A grinding spindle floats on air at 1000 to 7000 rpm. This part guides its front journal and takes the upward thrust. Datum: spindle axis, z = 0 on top of the spacer ring below.
- Steel shaft: journal 69.96 mm, relieved to 69 mm from the thrust disc up to z 2.98; thrust disc 130 mm, upper face at z −0.02. Air films are 0.02 mm.
- Housing: end face at z 18, bore 96 mm. Air at 0.5 to 0.8 MPa enters the bore at z 56 and fills a recess, 132 mm wide, in the end face. A vent crosses the bore from z 107.
- Spacer: 170 mm outside; its 6 mm air passage at y −75 is fed through this part.
- Six M8 bolts on a 150 mm circle clamp the stack to the housing.
- Load: 300 N upward; sideways √(283² + 247²) = 376 N, from that push 100 mm off the axis and 100 N along the wheel's rim.
- 120 a year.

Journal and thrust face belong to one part, so that both can be finished square to each other. It is a flanged bush, turned from bronze, then ground and honed. If the air fails, a steel shaft is less likely to seize on bronze.

The films work lightly. The thrust face needs 300 N / 9200 mm² = 0.03 MPa, and the journal about 376 / (70 × 85) = 0.06 MPa, against 0.5 MPa of supply.

A groove 50 mm wide round the bush feeds twelve jets in two rows. Eight more in the flange feed the thrust face from the housing's recess. A pocket in the flange leads on to the spacer's passage. A 5 mm vent near where the two films meet lets their air out; without it pressure would build up there. Its mouth starts at z 2.5 and the shaft's relief ends at z 2.98, so in a plain bore the journal would cover all but about 1 mm² of its 20 mm². That is little more than the gaps at the 14 nearest jets, 14 × π × 1 × 0.02 = 0.9 mm², so some pressure would still build up. The bore is therefore opened to 72 mm from z 0 to z 8, past the top of the mouth at z 7.5. This frees the whole vent, which has more than 20 times the area of those gaps.

The bush slides in with 0.02 mm of play, because a press fit would shrink the finished bore. One O-ring above the groove stops air escaping through that play.

The model, in FreeCAD:

```python
"""Front air bearing. Here z = 0 lies 100 mm below the brief's datum; the axes point the same way."""

import math
import FreeCAD as App
import Part
from FreeCAD import Vector

Z = Vector(0, 0, 1)


def span(size, middle=0):
    return middle - size / 2, middle + size / 2


def polar(radius, angle):
    return Vector(radius * math.cos(math.radians(angle)), radius * math.sin(math.radians(angle)), 0)


def circle(diameter, count, z, start=0):
    """Points on a bolt circle."""
    return [polar(diameter / 2, start + 360 * k / count) + Z * z for k in range(count)]


BUSH_SEAL_CORD = 3
SPINDLE_D = 170
SPINDLE_Z = (118, 440)
JET_D = 1
JOURNAL_D = 70
THRUST_Z = (80, 100)
THRUST_JETS_D = 108
BUSH_D = 96
FRONT_BUSH_TOP = 195
PLENUM_Z = (156, 262)
PLENUM_W = 50
BUSH_PLAY = 0.02  # the bush slides in, so that its bore keeps the size to which it is finished
GALLERY_Y = -75
GALLERY_D = 6
AIR_DUCT = 3
BUSH_SEAL_Z = 188
STACK_BOLTS_D, STACK_BOLT_HOLE_D = 150, 9
THRUST_VENT_D, THRUST_VENT_Z = 5, THRUST_Z[1] + 5  # between the front journal and the upper thrust face
VENT_RELIEF_D, VENT_RELIEF_TOP = 72, THRUST_Z[1] + 8  # the bore is opened past the vent's mouth, which the journal would cover


def disc(d, ends, at=(0, 0)):
    return Part.makeCylinder(d / 2, ends[1] - ends[0], Vector(at[0], at[1], ends[0]))


def stepped(origin, way, *steps):
    """A stepped bore; each step is (diameter, start, end) along its axis."""
    return [Part.makeCylinder(d / 2, end - start, origin + way * start, way) for d, start, end in steps]


def neck(root, ends):
    """A groove round a turned piece."""
    return disc(2 * root, ends).cut(disc(root, ends))


def ring_groove(cord, bore, z):
    """A groove that squeezes its O-ring by a fifth; bore is the housing's."""
    return neck(bore - 2 * 0.8 * cord, span(round(1.35 * cord, 1), z))


# The turned piece; its ends, shoulders and mouths have a lead-in
lead = 1
bore_r = JOURNAL_D / 2
relief_r = VENT_RELIEF_D / 2
bush_r = (BUSH_D - BUSH_PLAY) / 2
flange_r = SPINDLE_D / 2
bottom, shoulder, top = THRUST_Z[1], SPINDLE_Z[0], FRONT_BUSH_TOP
outline = [
    (relief_r, bottom),
    (flange_r - lead, bottom),
    (flange_r, bottom + lead),
    (flange_r, shoulder - lead),
    (flange_r - lead, shoulder),
    (bush_r, shoulder),
    (bush_r, top - lead),
    (bush_r - lead, top),
    (bore_r + lead, top),
    (bore_r, top - lead),
    (bore_r, VENT_RELIEF_TOP + lead),
    (relief_r, VENT_RELIEF_TOP),
]
profile = Part.makePolygon([Vector(r, 0, z) for r, z in outline + outline[:1]])
bush = Part.Face(profile).revolve(Vector(0, 0, 0), Z, 360)

bush = bush.cut(ring_groove(BUSH_SEAL_CORD, BUSH_D, BUSH_SEAL_Z))

# A groove round the bush feeds two rows of jets
bush = bush.cut(neck(BUSH_D - 6, span(PLENUM_W, PLENUM_Z[0])))
holes = []
for a in range(0, 360, 60):
    for row in span(PLENUM_W - 14, PLENUM_Z[0]):
        holes += stepped(Z * row, polar(1, a), (JET_D, bore_r - 1, bore_r + 2), (3, bore_r + 2, BUSH_D / 2))

# Thrust jets
for p in circle(THRUST_JETS_D, 8, 0, 22.5):
    holes += stepped(p, Z, (JET_D, bottom, bottom + 2), (3, bottom + 2, shoulder))

holes.append(disc(GALLERY_D, (bottom, shoulder), (0, GALLERY_Y)))
holes.append(Part.makeCylinder(THRUST_VENT_D / 2, SPINDLE_D, Vector(0, 0, THRUST_VENT_Z), Vector(0, 1, 0)))
holes.append(disc(20, (shoulder - AIR_DUCT, shoulder), (0, GALLERY_Y + 5)))  # from the housing's recess
for p in circle(STACK_BOLTS_D, 6, 0):
    holes.append(disc(STACK_BOLT_HOLE_D, (bottom, shoulder), (p.x, p.y)))

for hole in holes:
    bush = bush.cut(hole)

result = bush
Part.show(result)
```
